- Hangs a servo motor beside a pulley box and slides 3 mm each way to tension the belt between them.
- Datum: drive shaft axis, x toward the motor, on the box's side face.
- Box: M5 threads at (−34, ±33) and (44, ±20); 5 mm dowels at (±34, 0), standing out 8 mm.
- A 32 mm pulley hub passes through at the datum.
- Motor axis at x = 104.8, on the box's side of the plate: 70 mm pilot, 80 mm flange with 6.6 mm holes on a 90 mm circle at 45°.
- The motor pulley's clamp screw lies at x = 122.3, 9 mm out from the box face, and is turned from below.
- An adjusting screw pushes the front edge, 30 mm above the axis.
- A belt guard stands on M3 posts at (52, ±39).
- Belt pull: 370 N standing and 450 N peak, 31.5 mm out from the box face.
- 800 a year.

The motor must stay parallel to the drive shaft while it moves. So the plate slides flat on the box, guided by the two dowels in slots 5.1 mm wide. Slots for the shaft hub and the four M5 screws give the same 3 mm each way. The screw slots are sunk 6.5 mm, so washers and heads lie below the surface.

The belt pulls outside the plate's thickness and tries to tilt it. Screws at both ends of the box face hold it flat.

The plate is 196 × 90 × 12 mm, milled from 6061. The height leaves 10 mm above and below the motor's pilot bore. The motor's flange bears on the same face that slides on the box, so that face must be milled flat to keep the motor square. The pilot bore centres the motor, and the M6 motor threads are cut in one set-up with it, so they meet the flange's holes. A groove 6 mm wide runs in from the lower edge to let a hex key reach the clamp screw.

The part in build123d (millimetres):

```python
"""Motor plate."""

import math
from collections import namedtuple
from build123d import *

LEAD_IN = 0.5
COLLAR_SCREW_X = 17.5
SIDE_SCREW = (34, 29)
HEAD_H, HEAD_FRONT, HEAD_L, MOTOR_PLATE_T = 90, 46, 196, 12
CENTRES, PLATE_TRAVEL, SHAFT_WINDOW, SLOT_SINK = 104.8, 3, 36, 6.5  # a 390-5M belt sets the centres
PLATE_SCREWS = [(x, side * z) for x, z in ((-34, 33), (44, 20)) for side in (-1, 1)]  # a key reaches them past the large pulley and its belt
ACCESS_W, ACCESS_DEPTH = 6, 5.5  # the hex key's way through the motor plate to the collar's screw
STANDOFF_Z = 39
MOTOR_PILOT = 70
MOTOR_PCD = 90
HEAD_MID = HEAD_L / 2 - HEAD_FRONT  # drive shaft to the middle of plate and cover
PITCH = {3: 0.5, 4: 0.7, 5: 0.8, 6: 1, 8: 1.25}
CORE = {3: 2.5, 4: 3.3, 5: 4.2, 6: 5, 8: 6.8}
CLEAR = {3: 3.4, 4: 4.5, 5: 5.5, 6: 6.6, 8: 9}
DOWEL = 5
DRILL_POINT = 118
MOUTH = 0.3
UP = (0, 0, 1)
DOWN = (0, 0, -1)
SIDES = (-1, 1)
ON_FLOOR = (Align.CENTER, Align.CENTER, Align.MIN)
Holes = namedtuple("Holes", "kind at face d depth pilot pilot_depth sink", defaults=(0, 0, None))


def tapped(size, depth, face, at, through=False):
    """Threads to depth; a blind one is drilled three pitches deeper."""
    return Holes("tap", at, face, size, depth, CORE[size], 0 if through else depth + 3 * PITCH[size])


def four(a, b):
    return [(i * a, j * b) for i in SIDES for j in SIDES]


def hole_shape(row):
    r = row.d / 2
    if row.sink:
        side = [(row.sink[0] / 2, 0), (row.sink[0] / 2, -row.sink[1]), (r, -row.sink[1])]
    else:
        side = [(r + MOUTH, 0), (r, -MOUTH)] if row.kind == "ream" else [(r, 0)]
    side.append((r, -row.depth))
    if row.pilot_depth:
        p = row.pilot / 2
        side += [(p, -row.depth), (p, -row.pilot_depth), (0, -row.pilot_depth - p / math.tan(math.radians(DRILL_POINT / 2)))]
    else:
        side.append((0, -row.depth))
    with BuildPart() as shape:
        revolve(Plane.XZ * outline([(0, 0), *side]), Axis.Z)
    return shape.part


def drill(rows):
    """Cuts rows of holes into the part being built."""
    for row in rows:
        shape = hole_shape(row)
        with Locations(*[Plane(point, z_dir=row.face) for point in row.at]):
            add(shape, mode=Mode.SUBTRACT)


MOTOR_HOLES = four(*[MOTOR_PCD / 2 * math.cos(math.radians(45))] * 2)
MOTOR_PLATE_HOLES = {
    "motor screws": tapped(6, MOTOR_PLATE_T, DOWN, [(CENTRES + x, y, 0) for x, y in MOTOR_HOLES], through=True),
    "standoffs": tapped(3, 8, UP, [(HEAD_MID, side * STANDOFF_Z, MOTOR_PLATE_T) for side in SIDES]),
}


def outline(corners):
    """A closed sketch through (u, v) corners; a third number rounds that corner."""
    with BuildSketch() as sketch:
        with BuildLine():
            Polyline(*[c[:2] for c in corners], close=True)
        make_face()
        for radius in sorted({c[2] for c in corners if len(c) > 2}):
            spots = [Vector(c[:2]) for c in corners if c[2:] == (radius,)]
            fillet([v for v in sketch.vertices() if any((Vector(v) - s).length < 1e-6 for s in spots)], radius)
    return sketch.sketch


def turned(profile):
    """A solid of revolution about z, from (r, z) corners."""
    with BuildPart() as piece:
        revolve(Plane.XZ * outline(profile), Axis.Z)
    return piece.part


PLATE_SLOT_W, GUIDE_SLOT_W = 11, DOWEL + 0.1

pilot = turned([(0, 0), (MOTOR_PILOT / 2 + LEAD_IN, 0), (MOTOR_PILOT / 2, LEAD_IN), (MOTOR_PILOT / 2, MOTOR_PLATE_T), (0, MOTOR_PLATE_T)])
with BuildPart() as plate:
    with Locations((HEAD_MID, 0)):
        Box(HEAD_L, HEAD_H, MOTOR_PLATE_T, align=ON_FLOOR)
    with Locations((CENTRES, 0)):
        add(pilot, mode=Mode.SUBTRACT)
    with BuildSketch():  # the plate slides on two dowels to tension the short belt
        SlotCenterToCenter(2 * PLATE_TRAVEL, SHAFT_WINDOW)
        with Locations(*PLATE_SCREWS):
            SlotCenterToCenter(2 * PLATE_TRAVEL, CLEAR[5])
        with Locations(*[(side * SIDE_SCREW[0], 0) for side in SIDES]):
            SlotCenterToCenter(2 * PLATE_TRAVEL, GUIDE_SLOT_W)
    extrude(amount=MOTOR_PLATE_T, mode=Mode.SUBTRACT)
    with BuildSketch(Plane.XY.offset(MOTOR_PLATE_T)):
        with Locations(*PLATE_SCREWS):
            SlotCenterToCenter(2 * PLATE_TRAVEL, PLATE_SLOT_W)
    extrude(amount=-SLOT_SINK, mode=Mode.SUBTRACT)
    with Locations((CENTRES + COLLAR_SCREW_X, 0, MOTOR_PLATE_T)):
        Box(ACCESS_W, HEAD_H / 2, ACCESS_DEPTH, align=(Align.CENTER, Align.MAX, Align.MAX), mode=Mode.SUBTRACT)
    drill(MOTOR_PLATE_HOLES.values())

result = plate.part
```
